Two of these seal the intake of a small two-stroke, one on each side of the reed valve's flange, so 3,000 are needed a year. Measured from the centre of the joint, the valve's flange is 48 × 66 mm with four M5 screws at (±16, ±26), its wedge is 31 × 35 mm where it passes through the joint, the crankcase pocket below is 36 × 38 mm, and the intake flange above has two open M6 threads at (−21, 10) and (21, −10) that must not leak into the intake. Crankcase pressure pulses on the joint 130 times a second, with petrol and oil mist on the inside and a warm engine round it.

The joint faces are flat, so 0.5 mm aramid gasket sheet is enough, cut in one stroke on a steel-rule die.

The outline follows the valve's flange, 48 × 66 mm with 4 mm corners, and the four holes are 5.5 mm for the M5 screws. The same piece serves both sides of the valve, so the fitter can't mix them up.

The window is the size that needs care. At 31.5 × 38 mm it clears the wedge by 0.25 mm at each side and 1.5 mm at each end. The M6 threads begin 18 mm from the centre and the window ends at 15.75 mm, which leaves a land of 2.25 mm between them. A window as wide as the crankcase pocket would reach 18 mm and leave no land at all. The webs between window and screw holes are over 4 mm, so the sheet doesn't tear when it is stripped from the die.

The part in OpenSCAD (millimetres):

```openscad
// Reed gasket. Its window fits the reed block, and leaves a land inside the threads of the carburettor's screws.

$fn = 96;

GASKET = 0.5;
REED_W = 50;
REED_POCKET = [34, 38];
REED_SCREWS = [for (x = [-16, 16], y = [-26, 26]) [x, y]];
MANIFOLD = [60, 68, 10];
REED_HALF = 15.5;

module rounded_rect(size, r) {
    offset(r = r)
        offset(delta = -r)
            square(size, center = true);
}

module reed_flange() {
    difference() {
        rounded_rect([REED_W - 2, MANIFOLD[1] - 2], 4);
        for (p = REED_SCREWS)
            translate(p)
                circle(d = 5.5);
    }
}

module window() {
    rounded_rect([2 * REED_HALF + 0.5, REED_POCKET[1]], 1);
}

module gasket() {
    linear_extrude(height = GASKET)
        difference() {
            reed_flange();
            window();
        }
}

gasket();
```
